The upper edge of a helmet's visor gets a decorative edging in a warm yellow metal colour, to contrast with the polished steel.

The edge lies in a plane. In that plane, with the middle of the brow as zero, the visor's outer face runs back by about 11 mm at 45 mm to either side, and by about 40 mm at 79 mm. The visor has five 3.6 mm holes, at 0, ±45 and ±79 mm, all 6.5 mm below the edge. Bought rivets with 3.5 mm shanks and 6.2 mm round heads go through them.

The edging should finish flush with the visor's edge and lie close to the steel. It takes knocks in light re-enactment, rain and polishing, but no working load. We need 600 a year.

Brass C260 has the colour and bends cold without cracking. The strip is 1 mm thick and 13 mm wide, which centres the rivets 6.5 mm from the edge. It is about 200 mm long and ends 6.5 mm past the outer rivets, so the margin is the same there as at the sides.

The visor's face leans as well as curves, so a straight strip would not lie flat on it. The blank is laser-cut to the unrolled curve and then bent to the visor.

The bend never comes out exactly, and five holes have to line up. They are therefore 4.2 mm for a 3.5 mm shank, which forgives about 0.35 mm either way. The 6.2 mm rivet heads still cover them, by 0.65 mm at the least, and 4.4 mm of brass is left between hole and edge.

The model, in FreeCAD:

```python
"""Brow strip, placed as on the helmet: the front faces -y, the wearer's right is -x, and the middle of the brow is at BROW_TOP, not at the origin."""

from math import hypot

import FreeCAD as App
import Part
from FreeCAD import Vector

ARM_X = 104
ARM_Y = 3
MASK = [(-5, 142.5, 58, 50), (62, 135, 58, 62), (129, 121, 52, 72), (196, 100, 39.5, 62.5)]  # z, reach, fullness at the front and the cheek
MASK_BOW = 500  # radius at which its front leans back
BROW_TOP, BROW_SLOPE = (-101.5, 187), -28  # y, z of the top edge at the middle
TRIM_T = 1
TRIM_W = 13
STRIP_HOLE = 4.2  # wide, so that a rolled strip meets all its rivets
BROW_RIVETS = (0, 45, 79)  # x
PIN_Y = 8
BROW = App.Placement(Vector(0, *BROW_TOP), App.Rotation(Vector(1, 0, 0), BROW_SLOPE))


def mask(lift):
    """The visor's form without snout and ridges, so far outside its outer face."""
    x, back = ARM_X + lift, 4 * PIN_Y - lift
    sections = []
    for z, reach, front, cheek in MASK:
        w, side = front + 0.8 * lift, ARM_Y - cheek - 0.5 * lift
        reach += lift * hypot(1, z / MASK_BOW)
        ahead = -(16 * reach + ARM_Y + 5 * side) / 10  # puts the curve's middle at its reach
        curve = Part.BezierCurve()
        curve.setPoles([
            Vector(x, ARM_Y, z), Vector(x, side, z), Vector(w, ahead, z),
            Vector(-w, ahead, z), Vector(-x, side, z), Vector(-x, ARM_Y, z),
        ])
        corners = [Vector(-x, ARM_Y, z), Vector(-x, back, z), Vector(x, back, z), Vector(x, ARM_Y, z)]
        lines = [Part.makeLine(a, b) for a, b in zip(corners, corners[1:])]
        sections.append(Part.Wire([curve.toShape()] + lines))
    return Part.makeLoft(sections, True, False, False, 8)


def front_seat(body, x):
    """Point and normal on the visor's face under the middle of the brow strip, so far to the right."""
    start = BROW.multVec(Vector(-x, -50, -TRIM_W / 2))
    ray = Part.makeLine(start, BROW.multVec(Vector(-x, 100, -TRIM_W / 2)))
    hits = [v.Point for v in ray.common(body).Vertexes]
    point = min(hits, key=lambda hit: (hit - start).Length)
    face = min(body.Faces, key=lambda f: f.CenterOfMass.y)
    return point, face.normalAt(*face.Surface.parameter(point))


def punch(point, normal, d, reach=3):
    return Part.makeCylinder(d / 2, 2 * reach, point - normal * reach, normal)


visor = mask(0)
seats = [front_seat(visor, x) for x in BROW_RIVETS]

# The strip ends square to the visor's face, half its width past the last rivet
last, normal = seats[-1]
up = BROW.Rotation.multVec(Vector(0, 0, 1))
along = normal.cross(up).normalize()
outward = up.cross(along)
end = last + along * (TRIM_W / 2)
to_brow = BROW.inverse()
outer = to_brow.multVec(end + outward * TRIM_W)
inner = to_brow.multVec(end - outward * TRIM_W)
outline = [
    Vector(outer.x, -TRIM_W, 0), Vector(outer.x, outer.y, 0), Vector(inner.x, inner.y, 0),
    Vector(-inner.x, inner.y, 0), Vector(-outer.x, outer.y, 0), Vector(-outer.x, -TRIM_W, 0),
]
region = Part.Face(Part.makePolygon(outline + outline[:1])).extrude(Vector(0, 0, -TRIM_W))
region.Placement = BROW

# The part of the region that lies as a brass strip on the visor
strip = mask(TRIM_T).common(region).cut(visor)
for x, (point, normal) in zip(BROW_RIVETS, seats):
    hole = punch(point, normal, STRIP_HOLE)
    strip = strip.cut(hole)
    if x > 0:
        strip = strip.cut(hole.mirror(Vector(0, 0, 0), Vector(1, 0, 0)))

result = strip
Part.show(result)
```
